Last gear of a toy's lift drive: it turns the steel shaft that carries the two lifting cams. We build 200,000 toys a year with one in each.

The driver is an acetal pinion with 10 teeth, module 0.5, 20 degrees, profile shift +0.3, and its centre is 12.44 mm away. The reduction is 4 to 1. The shaft is 2.4 mm in diameter, knurled along the gear's seat, and must turn with the gear.

Measured along the shaft from the face of the gearbox boss, other gears begin at 3.85 mm and reach over this gear's face. The pinion's teeth cover 0.1 to 3.95 mm.

The shaft turns at about 7 rpm. An overload clutch limits the torque to 0.24 N m, so design for that, repeated often. The box is greased and closed.

A 4 to 1 reduction from 10 teeth means 40 teeth, on a pitch radius of 10 mm. At the clutch's limit the tooth force is 240 / 10 = 24 N, the highest in the train.

I use almost all of the axial room: 3.5 mm of face width. With a form factor of 0.36, the root stress is 24 / (3.5 × 0.5 × 0.36) = 38 MPa. I choose nylon, which also runs well against the acetal pinion; repeated slipping needs a test.

A solid disc would be thick and sink as it cools. A recess leaves a 1.8 mm web and a rim of about 1.8 mm under the teeth, with a hub 5.6 mm across. The 2.38 mm bore grips the knurl along 3.2 mm: 240 / 1.2 = 200 N on 24 mm² is about 8 MPa. A 0.3 mm chamfer leads the shaft in.

The gear is injection moulded. The gate sits in a pocket 0.5 mm deep in the back, so its mark does not stand proud of the face.

CAD program (FreeCAD, mm):

```python
"""Cam gear. Its back is at z = 0, 0.1 mm from the face of the gearbox boss; the recess opens toward the other gears."""

import math
import FreeCAD as App
import Part
from FreeCAD import Vector

SHAFT = 2
TIGHT = 1.98
CAM_SHAFT_D = 2.4
LEAD = 0.3  # chamfers of shafts and of the bores that they are pressed into
MODULE, SHIFT, BACKLASH = 0.5, 0.3, 0.1
WHEEL_Z = 40
CAM_GEAR_W = 3.5
CAM_GEAR_GATE = (4.5, 0)
GATE_SINK = 0.5


def involute(angle):
    return math.tan(angle) - angle


def half_tooth(teeth, shift, r):
    """Half the angle that a tooth spans at radius r."""
    base, pressure = MODULE * teeth / 2 * math.cos(math.radians(20)), math.radians(20)
    thick = MODULE * (math.pi / 2 + 2 * shift * math.tan(pressure)) - BACKLASH / 2
    return thick / (MODULE * teeth) + involute(pressure) - involute(math.acos(min(base / r, 1)))


def polar(r, angle):
    return Vector(r * math.cos(angle), r * math.sin(angle), 0)


def spur(teeth, width):
    """Involute teeth about z, the first on +x. Wheels are shifted in."""
    shift, pitch = -SHIFT, MODULE * teeth / 2
    root, tip = pitch + MODULE * (shift - 1.25), pitch + MODULE * (shift + 0.85)
    low = max(root, pitch * math.cos(math.radians(20)))
    middle = (low + tip) / 2
    flanks = []
    for k in range(teeth):
        turn = 2 * math.pi * k / teeth
        rise = [polar(r, turn - half_tooth(teeth, shift, r)) for r in (root, middle, tip)]
        drop = [polar(r, turn + half_tooth(teeth, shift, r)) for r in (tip, middle, root)]
        flanks.append((rise, drop))
    edges = []
    for k, (rise, drop) in enumerate(flanks):
        next_rise = flanks[(k + 1) % teeth][0]
        edges += [
            Part.Arc(*rise).toShape(),
            Part.LineSegment(rise[-1], drop[0]).toShape(),
            Part.Arc(*drop).toShape(),
            Part.LineSegment(drop[-1], next_rise[0]).toShape(),
        ]
    return Part.Face(Part.Wire(edges)).extrude(Vector(0, 0, width))


gear = spur(WHEEL_Z, CAM_GEAR_W)

recess = Part.makeCylinder(7.4, CAM_GEAR_W, Vector(0, 0, 1.8))
recess = recess.cut(Part.makeCylinder(2.8, CAM_GEAR_W, Vector(0, 0, 1.8)))
gear = gear.cut(recess)

bore = Part.makeCylinder((CAM_SHAFT_D + TIGHT - SHAFT) / 2, CAM_GEAR_W + 2, Vector(0, 0, -1))
gear = gear.cut(bore)

# The chamfer at the mouth of the bore
mouth_r, mouth_depth = CAM_SHAFT_D / 2 + LEAD, LEAD + 0.1
lead_in = Part.makeCone(mouth_r, mouth_r - mouth_depth, mouth_depth, Vector(0, 0, CAM_GEAR_W), Vector(0, 0, -1))
gear = gear.cut(lead_in)

gate = Part.makeCone(1.2, 1.2 - GATE_SINK * math.tan(math.radians(20)), GATE_SINK, Vector(*CAM_GEAR_GATE, 0))
gear = gear.cut(gate)

result = gear
Part.show(result)
```
